Make the column that holds a gripper's mounting plate 223 mm away from the adapter on a robot's wrist. Both neighbours are flat, square to the axis, and have four clearance holes for M6 screws at ±17 mm from it; the screws reach 15 mm into the post at the top and 11 mm at the bottom. Round the top end, screw heads begin 43 mm from the axis, and on one side the straight edge of a hose holder's plate, 5 mm thick, lies 32 mm from it under the adapter. The payload may push sideways with 600 N, 155 mm beyond the lower end, where the gripper's fingers hold it, and the gripper should not shift there by more than 0.1 mm from the post's own bending. Coolant splashes it. One for each of 300 robots a year.

A length of stock bar joins the two without welding or end plates. The post is a solid steel bar 50 mm square, sawn to 223 mm and zinc-plated against the coolant. Its corners lie about 35 mm from the axis, inside the ring of screw heads. One of its flat sides, 25 mm out, faces the hose holder's plate and clears it by 7 mm.

The bar is solid, so M6 threads are tapped straight into both ends, 18 mm deep, deeper than either set of screws reaches.

Bending decides the section. The bar's second moment is 50⁴ / 12 = 521,000 mm⁴ and its modulus 210,000 N/mm². A side load of 600 N then moves the lower end by 600 x 223³ / (3 x 210,000 x 521,000) = 0.020 mm, and the load's 155 mm overhang adds 0.021 mm. The lower end also tilts by 0.00033 rad, which carries the fingers a further 0.051 mm. That makes 0.09 mm where 0.1 mm is allowed. A 56 mm square slotted extrusion in 6063-T6 would fit as well, but with about 667,000 mm⁴ and a modulus of only 70,000 N/mm² it would let the fingers shift by 0.22 mm. The bar weighs 4.3 kg, 3 kg more than that profile, and that comes off the payload. Strength is no concern: the stress at the top of the bar is only about 11 N/mm². The saw must cut both ends square, since any error there tilts the gripper.

CAD program (FreeCAD, mm):

```python
"""Tool post. Z is its axis and points up; its top end lies at z = -22 and its lower end at z = -245."""

import math
import FreeCAD as App
import Part
from FreeCAD import Vector

PITCH = {3: 0.5, 4: 0.7, 5: 0.8, 6: 1, 8: 1.25, 10: 1.5, 12: 1.75, 16: 2}


def grid(xs, ys):
    return [(x, y) for x in xs for y in ys]


def pilot_drill(d, depth):
    """Diameter and full depth of the drill that opens a hole."""
    return round(d - PITCH[d], 1), depth + 2 * PITCH[d]


def tapped(z, spots, d, depth, way=1):
    """What the tapped holes take away; way is the side of z that they open to."""
    drill, full = pilot_drill(d, depth)
    point = drill / 2 / math.tan(math.radians(59))
    inward = Vector(0, 0, -way)
    tools = []
    for x, y in spots:
        mouth = Vector(x, y, z)
        thread = Part.makeCylinder(d / 2, depth, mouth, inward)
        pilot = Part.makeCylinder(drill / 2, full, mouth, inward)
        tip = Part.makeCone(drill / 2, 0, point, mouth + inward * full, inward)
        tools.append(thread.multiFuse([pilot, tip]).removeSplitter())
    return tools


ADAPTER_THICK = 22
TOOL_DROP = 245
POST_BOLTS = grid((-17, 17), (-17, 17))
POST_SIDE = 50  # solid steel bar, zinc-plated; aluminium would bend too far
POST_JIG = tapped(-ADAPTER_THICK, POST_BOLTS, 6, 18) + tapped(-TOOL_DROP, POST_BOLTS, 6, 18, way=-1)

post = Part.makeBox(POST_SIDE, POST_SIDE, TOOL_DROP - ADAPTER_THICK,
                    Vector(-POST_SIDE / 2, -POST_SIDE / 2, -TOOL_DROP))
post = post.cut(POST_JIG).removeSplitter()

result = post
Part.show(result)
```
